This piece leads the water from under a suction pool cleaner up to its turbine, at 130 l/min or more, and shops swap it by hand to suit the pump. It fills a 52.8 x 36 mm opening in the chassis. Heights count from the chassis's underside: the top must end flush with the turbine chamber's floor at 18.7 mm, as vane tips sweep over it. The rotor's axis runs parallel to the long sides, 12 mm behind the opening's centre, and the water should rise in front of it.

At each short side a sprung pawl, 16 mm wide, has its nose 30.2 mm from the centre and 12.2 mm up; from there it slopes outward and up at 50 degrees, under a roof at 15 mm. Two skirt brackets in front and two behind have feet at 8 mm, starting 20.7 mm from the centre, and would drop out unless held over the middle 50 mm. There the opening's long walls are cut away, over 50.6 mm and up to a height of 7.8 mm; the brackets' legs hang down 25.2 mm from the centre. It sits in shade, in chlorinated water; 50,000 a year.

It has to guide water, hold itself on two pawls and keep four brackets up. It is moulded in ABS, since it sits in shade and needs no sun-proof resin.

The opening is 30 mm wide in front, 18 mm behind and 21 mm deep, so all the water rises ahead of the rotor's axis. At about 490 mm² the flow of 130 l/min runs at 4.4 m/s.

An ear on each short side rests on the pawl and reaches 0.8 mm past its nose. Its lower corner is cut at the pawl's 50 degrees, so the pawl can slide clear along it. Along the long sides, 50 mm shelves reach 24.7 mm from the centre and pass 4 mm under the brackets' feet, with 0.3 mm of play. With the draft of the rest, the long walls would widen below the shelves toward the foot, by 0.05 mm over 5.2 mm, and the lower mould half would catch on them. So they are drafted the other way there, as under the ears. That sets them 0.2 mm further in at the foot, and leaves 1.8 mm of wall there, or 2.4 mm in front of the nozzle.

The block round the nozzle is hollowed from below to walls of about 2 mm, and 2.6 mm in front of the nozzle. That avoids sink marks in the top face, which must stay level with the chamber's floor.

CAD program (CadQuery, mm):

```python
"""Throat. x runs along the opening's long sides and y forward, both from its centre; z, or h, is 0 at 60.2 mm above the chassis's underside."""

import math
import cadquery as cq

WALL = 2.5
DRAFT = 0.6  # degrees
PLAY = 0.2  # of a moulded running fit
CHAMBER_X = 29
FLOOR_H = -44
TROUGH_Y = 20.5
INLET_H = -60.2
RAIL_Y = 28.5
RAIL_H = -52.4
LATCH_W = 16
PAWL_X = 30.2
PAWL_H = -48
PAWL_SLOPE = 50
PAWL_CATCH = 0.8
NOTCH_H = -45.2  # the roof of the notches for the throat's ears
SHELF_X = 25  # the throat's shelves carry the four skirt brackets
THROAT = ((9, -6, 8), (15, 15, 2), (-15, 15, 2), (-9, -6, 8))  # the medium opening, wide in front

x, y, top, foot = CHAMBER_X - WALL - 0.3, TROUGH_Y - WALL - PLAY, FLOOR_H + WALL, INLET_H + 0.2
under, tip = PAWL_H + 0.1, PAWL_X + PAWL_CATCH

opening = cq.Wire.makePolygon([(u, v, 0) for u, v, _ in THROAT], close=True)
for u, v, radius in THROAT:
    corner = min(opening.Vertices(), key=lambda p: math.hypot(p.X - u, p.Y - v))
    opening = opening.fillet2D(radius, [corner])

throat = (
    cq.Workplane("XY", origin=(0, 0, foot))
    .placeSketch(cq.Sketch().rect(2 * x, 2 * y).vertices().fillet(1))
    .extrude(top - foot, taper=DRAFT)
)

# ears that rest on the pawls, and shelves that keep the four skirt brackets from dropping out; the walls under both are drafted the other way
under_ears = (
    cq.Workplane("XY", origin=(0, 0, foot))
    .pushPoints([(x + 0.325, 0), (-x - 0.325, 0)])
    .rect(1.35, LATCH_W)
    .extrude(under - foot, taper=DRAFT)
)
under_shelves = (
    cq.Workplane("XY", origin=(0, 0, foot))
    .pushPoints([(0, y + 0.4), (0, -y - 0.4)])
    .rect(2 * (SHELF_X + 0.1), 1.2)
    .extrude(RAIL_H - 2.4 - foot, taper=DRAFT)
)
throat = throat.cut(under_ears).cut(under_shelves)

ear = (
    cq.Workplane("XZ")
    .polyline([
        (x - 1, NOTCH_H - PLAY),
        (PAWL_X - 0.3, NOTCH_H - PLAY),
        (tip, NOTCH_H - 1.2),
        (tip, under + PAWL_CATCH * math.tan(math.radians(PAWL_SLOPE))),
        (PAWL_X, under),
        (x - 1, under),
    ])
    .close()
    .extrude(LATCH_W / 2, both=True)
)
shelf = cq.Workplane("XY", origin=(0, y - 1, RAIL_H - 2.4)).box(
    2 * SHELF_X, RAIL_Y - 3.8 - (y - 1), 2.4 - 0.15, centered=(True, False, False)
)
for part in (ear, shelf):
    throat = throat.union(part).union(part.rotate((0, 0, 0), (0, 0, 1), 180))

# hollow round the nozzle, which narrows upward by its draft
nozzle = (
    cq.Workplane("XY")
    .add(opening)
    .toPending()
    .offset2D(2.2)
    .extrude(top - foot, taper=DRAFT)
    .mirror("XY")
    .translate((0, 0, top))
)
hollow = (
    cq.Workplane("XY", origin=(0, 0, foot))
    .rect(2 * (x - 2), 2 * (y - 2))
    .extrude(top - 2 - foot, taper=DRAFT)
    .cut(nozzle)
)
bore = (
    cq.Workplane("XY")
    .add(opening)
    .toPending()
    .offset2D(0.2)
    .extrude(top - foot, taper=DRAFT)
    .translate((0, 0, foot))
)
throat = throat.cut(hollow).cut(bore)

result = throat
```
